The cabinet's cables and the air hose enter a robot through the rear of its base, where an opening 182 mm wide, from 26 to 180 mm up, must be closed to IP54; positions are (across, up) in mm from the centre plane and the mounting face. The base face is 204 wide and 210 high, with a 1 mm seal and M8 threads at (±92, 15) and (±92, 193). The closure carries two flat-lying sockets at (−46, 65) and (−46, 137), each with a 64 × 34 insert and M4 screws on 83 × 32; a battery case at (50, 104), 72 square, with M4 screws on 70 × 92 and 46 above and below its centre; an M14 air fitting at (22, 38); an M8 earth stud at (62, 38); and inside, a bracket with M4 nuts at (±49, 172); 1,500 a year.

The sockets and the battery case are fitted from outside, so the sheet should hold their threads. Steel 4 mm thick gives an M4 thread 4 / 0.7 = 5.7 turns. The fourteen screws of the sockets and the battery case therefore need no nuts behind.

The panel is 202 × 204 mm and starts 4 mm above the mounting face. It stays 1 mm inside the casting's sides. The socket openings are 66 × 36 mm, 1 mm clear all round the inserts, and the battery opening is 73 mm square. Plain holes take the M8 panel screws, the bracket's M4 screws, the air fitting and the earth stud.

It is a flat piece with many openings, so one laser program cuts it without tooling. Tapping and powder coating follow. The M4 threads are plugged for the coating, and a circle 16 mm across round the earth stud's hole is masked on both faces. The stud's washers and nuts must clamp on bare steel there, because the coating insulates and a fault could otherwise leave the panel live.

The model, in CadQuery:

```python
"""Connector panel."""

import math
import cadquery as cq

CENTRE = (0, 0)
CLEAR = {3: 3.4, 4: 4.5, 5: 5.5, 6: 6.6, 8: 9, 10: 11, 12: 13.5, 16: 18, 20: 22}


def polar(r, angles, centre=CENTRE):
    return [(centre[0] + r * math.cos(math.radians(a)), centre[1] + r * math.sin(math.radians(a))) for a in angles]


def circle_of(pcd, count, first=0, centre=CENTRE):
    return polar(pcd / 2, [first + 360 * k / count for k in range(count)], centre)


def grid(du, dv, centre=CENTRE):
    return [(centre[0] + i * du / 2, centre[1] + j * dv / 2) for i in (-1, 1) for j in (-1, 1)]


BOX_X = 150
BOX_Y = 102
PANEL_T, PANEL_Z = 4, (4, 208)
PANEL_SCREWS = grid(184, 178, (0, 104))
SOCKETS = [(-46, 65), (-46, 137)]  # power, signal: size 10 B
SOCKET_SCREWS = [p for s in SOCKETS for p in grid(83, 32, s)]
INSERT_L = 64
INSERT_W = 34
BATTERY_AT = (50, 104)
BATTERY_W = 72
BATTERY_SCREWS, CELL_LID_SCREWS = grid(70, 92), circle_of(92, 2, 90)  # the lid comes off by itself
AIR_INLET_AT, EARTH_AT = (22, 38), (62, 38)
BRACKET_SCREWS = [(-49, 172), (49, 172)]


def across(x):
    return cq.Workplane("YZ", origin=(x, 0, 0))


def moved(points, centre):
    return [(u + centre[0], v + centre[1]) for u, v in points]


def rounded(points, width, height, r):
    """Blocks as thick as the panel, with rounded corners, centred on the points."""
    return across(BOX_X).pushPoints(points).rect(width, height).extrude(PANEL_T).edges("|X").fillet(r)


panel = (
    rounded([(0, sum(PANEL_Z) / 2)], 2 * (BOX_Y - 1), PANEL_Z[1] - PANEL_Z[0], 3)
    .cut(rounded(SOCKETS, INSERT_L + 2, INSERT_W + 2, 2))
    .cut(rounded([BATTERY_AT], BATTERY_W + 1, BATTERY_W + 1, 6))
)
for points, d in ((PANEL_SCREWS, CLEAR[8]), (SOCKET_SCREWS + moved(BATTERY_SCREWS + CELL_LID_SCREWS, BATTERY_AT), 4), (BRACKET_SCREWS, CLEAR[4]),
                  ([AIR_INLET_AT], 14.5), ([EARTH_AT], CLEAR[8])):
    panel = panel.cut(across(BOX_X).pushPoints(points).circle(d / 2).extrude(PANEL_T))

result = panel
```
